Two straps hang a robot's wrist gimbal from the forearm, and this is the front one, loaded with up to 500 N along its length. From the pivot's axis upward it meets a bearing cap (17.8 mm spigot, four M2.5 screws on a 23 mm circle), a bridge with M3 threads at 36.5 and 49 mm, each 5.5 mm either side of the middle, and a 25 mm wide beam with M3 threads at 117 mm, in the middle and 8 mm either side, whose top is at 123 mm; a cover passes 1.3 mm outside, narrowing to 0.3 mm over the beam, and is held by M2.5 screws at 67 and 82 mm. The same drawing must serve the rear, where a motor adds four M3 screws at 65.5 and 98.5 mm, 9.5 mm either side; 300 front straps are needed a year.

Everything it joins lies in one plane, so a flat strip does the job. I cut it by laser from 3 mm stainless 304 and then drill, countersink and tap it in a jig. No motor warms this side, so stiffness decides, and steel is almost three times as stiff as aluminium of the same thickness.

The strap is 30 mm wide and ends in a half circle round the pivot. Beside the 18 mm hole 12 x 3 mm remain, and 500 / 36 = 14 MPa is no strain on it. Near the top it narrows to the beam's 25 mm.

With the cover only 1.3 mm away, and 0.3 mm over the beam, no M3 head may stand proud, so all are countersunk; their 1.86 mm heads fit in the 3 mm sheet. Cap and cover screw into M2.5 threads cut through the strap. The motor's four holes are cut here too and stay empty, which keeps one drawing for both sides.

The model, in build123d:

```python
"""Wrist strap. Both straps have this shape. J6 is screwed to the rear one, which is of aluminium and takes its heat to beam and bridge."""

import math
from collections import namedtuple
from build123d import *

X = Vector(1, 0, 0)
Y = Vector(0, 1, 0)
UP = (Align.CENTER, Align.CENTER, Align.MIN)
DOWN = (Align.CENTER, Align.CENTER, Align.MAX)
GAP = 0.3
PITCH = {2: 0.4, 2.5: 0.45, 3: 0.5, 4: 0.7, 5: 0.8, 6: 1, 8: 1.25}
TAP_DRILL = {2: 1.6, 2.5: 2.05, 3: 2.5, 4: 3.3, 5: 4.2, 6: 5, 8: 6.8}
CLEARANCE = {2: 2.4, 2.5: 2.9, 3: 3.4, 4: 4.5, 5: 5.5, 6: 6.6, 8: 9}
COUNTERBORE = {2: 4.3, 2.5: 5, 3: 6.2, 4: 7.5, 5: 9.5, 6: 11, 8: 14}
CAP, SUNK, BUTTON = "ISO4762", "ISO10642", "ISO7380"
HEAD = {  # diameter, height, key
    CAP: {2: (3.8, 2, 1.5), 2.5: (4.5, 2.5, 2), 3: (5.5, 3, 2.5), 4: (7, 4, 3), 5: (8.5, 5, 4), 6: (10, 6, 5), 8: (13, 8, 6)},
    SUNK: {3: (6.72, 1.86, 2), 4: (8.96, 2.48, 2.5), 8: (17.92, 4.96, 5)},
    BUTTON: {3: (5.7, 1.65, 2), 6: (10.5, 3.3, 4)},
}
Actuator = namedtuple("Actuator", "name d length proud pilot flange out_m out_pcd pin m count front_pcd rear_pcd rear_d socket_angle")
SMALL = Actuator("Small", 57, 51, 1, 36, 33, 3, 27, 4, 3, 6, 50, 38, 57, 18)
J6_Z = 82
STRAP_Y, STRAP_T, STRAP_W, STRAP_SHOULDER = 33.5, 3, 30, 106
BEAM_W = 25
BEAM_TOP = 123
SADDLE = SMALL.d / 2 + GAP  # beam and bridge lie above and below J6
J6_FACE = STRAP_Y - SMALL.length
BRIDGE_FOOT = 32.5
PIVOT_CAP_T = 3.5
PIVOT_HOLE = 18
PIVOT_PCD = 23
WRIST_SHELL_Y = 40


def sin(degrees):
    return math.sin(math.radians(degrees))


def cos(degrees):
    return math.cos(math.radians(degrees))


def polar(r, angles):
    return [(r * cos(a), r * sin(a)) for a in angles]


def on_y(y):
    return Plane.XZ.offset(-y)


def facing(point, way):
    return Plane(point, z_dir=way).location


J6 = Plane((0, J6_FACE, J6_Z), x_dir=-X, z_dir=-Y)
Screws = namedtuple("Screws", "kind d length grip out seats sunk")


def screws(kind, d, length, thickness, out, faces, sunk=0):
    """Screws through a piece of that thickness, at these points of its outer face."""
    return Screws(kind, d, length, thickness - sunk, out, [Vector(p) - out * sunk for p in faces], sunk)


def through(plane, kind, d, length, thickness, points, sunk=0):
    """Screws through a piece that lies on the plane."""
    return screws(kind, d, length, thickness, plane.z_dir, [plane.from_local_coords((u, v, thickness)) for u, v in points], sunk)


def on_rear(plane, size, length, thickness, holes, sunk=0, kind=CAP):
    points = polar(size.rear_pcd / 2, [k * 360 / size.count for k in holes])
    return screws(kind, size.m, length, thickness, -plane.z_dir, [plane.from_local_coords((u, v, -size.length - thickness)) for u, v in points], sunk)


def opposite(s, about):
    """The same screws in the mirror of that plane."""
    flip = lambda v: v - about.z_dir * 2 * v.dot(about.z_dir)
    return s._replace(out=flip(s.out), seats=[flip(p) for p in s.seats])


STRAP = on_y(-STRAP_Y)  # the front strap; the rear one is turned round
BEAM_SCREWS = through(STRAP, SUNK, 3, 10, STRAP_T, [(x, BEAM_TOP - 6) for x in (-8, 0, 8)])
BRIDGE_SCREWS = through(STRAP, SUNK, 3, 8, STRAP_T, [(x, BRIDGE_FOOT + 4) for x in (-5.5, 5.5)])
UPPER_BRIDGE_SCREWS = through(STRAP, SUNK, 3, 8, STRAP_T, [(x, J6_Z - SADDLE - 4.2) for x in (-5.5, 5.5)])  # close under J6
J6_REAR_SCREWS = on_rear(J6, SMALL, 8, STRAP_T, (1, 2, 4, 5), kind=SUNK)
PIVOT_CAP_SCREWS = through(STRAP.offset(STRAP_T), CAP, 2.5, 4, PIVOT_CAP_T, polar(PIVOT_PCD / 2, range(45, 360, 90)), 2.5)
WRIST_SHELL_SCREWS = through(STRAP.offset(STRAP_T), CAP, 2.5, 4, WRIST_SHELL_Y - STRAP_Y - STRAP_T, [(0, J6_Z), (0, J6_Z - 15)], 2)


def clear(*sets, above=0):
    """Clearance holes for these screws, with their counterbores or countersinks."""
    for s in sets:
        with Locations(*[facing(p, s.out) for p in s.seats]):
            Cylinder(CLEARANCE[s.d] / 2, s.grip, align=DOWN, mode=Mode.SUBTRACT)
            if s.kind == SUNK:
                rim = HEAD[SUNK][s.d][0] / 2
                Cone(CLEARANCE[s.d] / 2, rim, rim - CLEARANCE[s.d] / 2, align=DOWN, mode=Mode.SUBTRACT)
            elif s.sunk + above:
                Cylinder(COUNTERBORE[s.d] / 2, s.sunk + above, align=UP, mode=Mode.SUBTRACT)


def tap(*sets, through=0):
    """Threads for these screws: through that thickness, or blind with room for the tap's lead."""
    for s in sets:
        depth = through or s.length - s.grip + 1.5 * PITCH[s.d] + 0.2
        with Locations(*[facing(p - s.out * s.grip, s.out) for p in s.seats]):
            Cylinder(s.d / 2, depth, align=DOWN, mode=Mode.SUBTRACT)
            if not through:
                Cylinder(TAP_DRILL[s.d] / 2, depth + 1.5 * PITCH[s.d] + 0.1, align=DOWN, mode=Mode.SUBTRACT)


with BuildPart() as strap:
    with BuildSketch(STRAP):
        half = [(STRAP_W / 2, 0), (STRAP_W / 2, STRAP_SHOULDER), (BEAM_W / 2, STRAP_SHOULDER + 5), (BEAM_W / 2, BEAM_TOP)]
        Polygon(*half, *[(-x, z) for x, z in half[::-1]], align=None)
        Circle(STRAP_W / 2)
        Circle(PIVOT_HOLE / 2, mode=Mode.SUBTRACT)
    extrude(amount=STRAP_T)
    clear(BEAM_SCREWS, BRIDGE_SCREWS, UPPER_BRIDGE_SCREWS, opposite(J6_REAR_SCREWS, Plane.XZ))
    tap(PIVOT_CAP_SCREWS, WRIST_SHELL_SCREWS, through=STRAP_T)

result = strap.part
```
